200,000 of these are needed a year, two for each product, to keep water in a tank while its owner carries it. The seal sits on the plug of a lid, which is 126.8 x 235.8 mm at the rim's level with 13.9 mm corners, and seals against a mouth of 130 x 239 mm. Both lean in by 0.6 degrees, so the gap is 1.6 mm everywhere. The lid's flange ends 2 mm below the rim and its plug 9.5 mm below. Pressure stays under 0.02 bar. The lid is pulled by thumb every few days, and the water may hold detergent.

With so little pressure, the pull on the lid matters more than sealing force, so only a narrow bead touches the mouth. The band is 6 mm high and 1.15 mm thick, and on the lid its outside stays 0.47 mm clear of the wall. The bead is 1.2 mm high and makes the section 2.05 mm thick, or 2.02 mm once the band is stretched over the plug. In the 1.6 mm gap it is squeezed by 21 %.

The free bore is 123 x 229 mm with 13.5 mm corners. The plug stretches the band by 3 %, so it grips the lid and comes out with it. A bore 0.15 mm a side smaller than the plug at the rim's level would be only 0.10 mm smaller at the bead, where the plug has leaned in. That would stretch the band by 0.6 mm in 700 mm, under 0.1 %, while moulded silicone varies by 0.5 % or more, so a ring might sit loose and stay behind in the mouth. The bead runs at mid-height, so the seal works either way up. I choose silicone because it keeps its spring after long squeezing in water, and compression moulding because a plain ring needs only a simple two-part tool.

CAD program (CadQuery, mm):

```python
"""Tank seal, in its free size. The tank's rim lies at z = 522.5, and the mouth's centre at x = 0, y = 135."""

import cadquery as cq

DEPTH = 270
MID = DEPTH / 2
TANK_TOP = 522.5
BORE = (123, 229, 13.5)  # free width, length and corner radius: the lid's plug stretches it by 3 %, so that the band grips


def ring_plan(grow=0.0):
    """The free bore's outline, drawn out by grow."""
    wide, long, r = BORE
    return cq.Sketch().rect(wide + 2 * grow, long + 2 * grow).vertices().fillet(r + grow)


def plate(sketch, z0, z1):
    return cq.Workplane("XY", origin=(0, MID, z0)).placeSketch(sketch).extrude(z1 - z0)


# band and bead
result = (
    plate(ring_plan(1.15), TANK_TOP - 8, TANK_TOP - 2)
    .union(plate(ring_plan(2.05), TANK_TOP - 5.6, TANK_TOP - 4.4))
    .cut(plate(ring_plan(), TANK_TOP - 8, TANK_TOP))
)
```
